Two steel rings form a toy's flywheel. This part centres them and fixes them to the motor's hub, by a child's hands. Datum: the rings' top face, on the spin axis.

- Rings: bore 30 mm, outside 52 mm, 2.5 mm thick each.
- A disc clamps them from below with three 2 by 6 mm tapping screws at a radius of 8.6 mm; the disc is 1.2 mm thick. Three fingers on it reach up to -0.5 mm, 14.5 to 44° on from each of the hub's lugs, at radii of 4.8 to 6.1 mm. They keep the part from turning back.
- Hub: 7 mm across, tapering by 3° a side below -0.3 mm. Three lugs, 28° wide, reach a radius of 5.6 mm from -2.7 to -0.3 mm. Three ears, 58 to 92° on from each lug, have their undersides at +1.2 mm.
- The part goes on from below, turns home, and must then run true without play.
- Fixed parts hang down to +2.2 mm.
- 9,700 rpm; a brake presses on the rings with up to 8.5 N at a radius of 21 mm.
- 50,000 a year.

Play at the hub would become wobble at the rim, so the twist has to tighten the seat. The plate is 1.2 mm thick and fits under the ears. Three ramps below it stand 0.34 mm high, 0.04 mm more than the gap to the lugs. As the part turns 36° they lift it, and three jaws with a 3° bore close on the cone. The jaws also stop the turn.

A ring of 28.5 mm goes down inside the steel. Six ribs on it, 30.08 mm across, crush slightly and centre both rings. The ring is set back so that its 0.65 mm root radius stays inside their bore. It ends at 4.8 mm, 0.2 mm short of the 5 mm stack, so the screws clamp steel and not plastic.

I mould it in polycarbonate, which is stiff and tough. Each screw boss is tied to the ring by a rib.

The model, in build123d:

```python
"""Flywheel carrier. As it is twisted home, three ramps ride onto the hub's lugs and draw three jaws tight on its cone, so that it runs true."""

from math import copysign, cos, radians, sin, tan
from build123d import *

WALL = 1.3
INSIDE_R = WALL / 2  # where two walls meet
DRAFT = 0.6
BOSS_DRAFT = 0.8
SHUT_DRAFT = 3  # of the jaws' bore, where the mould's halves shut on each other
GRIP, CRUSH, RIB_CRUSH = 0.04, 0.02, 0.08  # interference: of jaws and ramps, of the plate's bore, and of the ribs that centre the steel rings


def polar(r, angle, about=(0, 0)):
    return about[0] + r * cos(radians(angle)), about[1] + r * sin(radians(angle))


SCREW_PILOT = 1.7
SCREW_BOSS_D = 4.6
WASHER_BORE = 30
WASHER_T = 2.5
DISC_D, DISC_T, DISC_SCREW_R = WASHER_BORE + 4, 1.2, 8.6
DISC_SCREWS = [polar(DISC_SCREW_R, 90 + 120 * k) for k in range(3)]
HUB_D = 7
HUB_TAPER = SHUT_DRAFT
LUG_R = 5.6
LUG_HALF = 14
TWIST = 36
LUG_TOP = -0.3
CARRIER_DEPTH = 0.2 - 2 * WASHER_T


def rect(x0, x1, y0, y1, r=0):
    with BuildSketch() as s:
        with Locations(((x0 + x1) / 2, (y0 + y1) / 2)):
            Rectangle(abs(x1 - x0), abs(y1 - y0))
        if r:
            fillet(s.vertices(), r)
    return s.sketch


def disc(d, *at):
    with BuildSketch() as s:
        with Locations(*at or [(0, 0)]):
            Circle(d / 2)
    return s.sketch


def figure(*points):
    with BuildSketch() as s:
        with BuildLine():
            Polyline(*points, close=True)
        make_face()
    return s.sketch


def sector(r0, r1, a0, a1, about=(0, 0), r=0):
    with BuildSketch() as s:
        with BuildLine():
            inner, outer = (CenterArc(about, r, a0, a1 - a0) for r in (r0, r1))
            Line(inner @ 0, outer @ 0)
            Line(inner @ 1, outer @ 1)
        make_face()
        if r:
            fillet(s.vertices(), r)
    return s.sketch


def pad(sketch, start, end, draft=None, on=Plane.XY, mode=Mode.ADD):
    """Extrudes a sketch between two levels. It narrows toward the second by the mould's draft, unless it is under 3 mm high."""
    draft = DRAFT * (abs(end - start) > 2.9) if draft is None else draft
    prisms = [extrude(face, abs(end - start), dir=(0, 0, 1), taper=draft, mode=Mode.PRIVATE).solid() for face in sketch.faces()]
    add([on.offset(start).location * (s if s.center().Z * (end - start) > 0 else s.mirror(Plane.XY)) for s in prisms], mode=mode)


def pocket(sketch, start, end, draft=None, on=Plane.XY):
    return pad(sketch, start, end, draft, on, Mode.SUBTRACT)


def rim(part, level):
    """The edges that lie flat at that level."""
    return part.edges().filter_by(lambda e: abs((box := e.bounding_box()).min.Z - level) < 1e-3 and abs(box.max.Z - level) < 1e-3)


def rounded(sketch, start, end, r=INSIDE_R, draft=None):
    """A pad whose far edge is rounded: a cap, or the room in one."""
    with BuildPart() as p:
        pad(sketch, start, end, draft)
        fillet(rim(p, end), r)
    return p.part


def pin(d, start, end, at=(0, 0), size=0.3, draft=0):
    """A pin with a chamfered end."""
    way = int(copysign(1, end - start))
    pad(disc(d, at), start, end - way * size, draft)
    d -= 2 * (abs(end - start) - size) * tan(radians(draft))
    with Locations((*at, end - way * size / 2)):
        Cone(*(d / 2, d / 2 - size)[::way], size)


def hub_seat():
    """The carrier's bore: straight in the plate, and a cone in the jaws."""
    with BuildPart() as p:
        pad(disc(HUB_D - CRUSH), DISC_T, LUG_TOP)
        pad(disc(HUB_D - GRIP), LUG_TOP, CARRIER_DEPTH, HUB_TAPER)
    return p.part


depth, cam, ring = CARRIER_DEPTH, LUG_TOP - GRIP, WASHER_BORE / 2 - INSIDE_R - 0.1  # the ring's root radius stays inside the washers' bore
with BuildPart() as ribs:  # six straight crush ribs centre both washers
    pin(WASHER_BORE + RIB_CRUSH, 0, depth)
    for k in range(6):
        pocket(sector(ring - 1, WASHER_BORE, 60 * k + 2, 60 * k + 58), 0, depth, 0)
    pocket(disc(2 * ring - WALL), 0, depth, 0)
with BuildPart() as p:
    pad(disc(DISC_D), 0, DISC_T)
    pad(disc(2 * ring), 0, depth, BOSS_DRAFT)
    fillet(rim(p, 0).sort_by(SortBy.RADIUS)[0], INSIDE_R)
    add(rounded(disc(2 * (ring - WALL)), depth, 0), mode=Mode.SUBTRACT)
    add(ribs.part)
    pad(disc(SCREW_BOSS_D, *DISC_SCREWS), 0, depth)
    for k in range(3):
        pad(Rot(Z=90 + 120 * k) * rect(DISC_SCREW_R, ring - WALL / 2, -0.6, 0.6), 0, depth)
        pad(sector(3, LUG_R - 0.6, 120 * k + TWIST + LUG_HALF + 4, 120 * (k + 1) - LUG_HALF - 0.5), 0, depth)  # each jaw is also a lug's stop
        pad(figure((-1.5, 0), (-1.5, cam), (0.2, cam), (1.3, 0)), HUB_D / 2 + 0.2, LUG_R + 0.2, on=Plane.YZ.rotated((0, 0, 120 * k)))
        pocket(sector(3, LUG_R + 0.2, 120 * k + TWIST - LUG_HALF - 2, 120 * k + TWIST + LUG_HALF + 2), 0, DISC_T)
    add(hub_seat(), mode=Mode.SUBTRACT)
    pocket(disc(SCREW_PILOT + 0.08, *DISC_SCREWS), depth, DISC_T, 1)

result = p.part
```
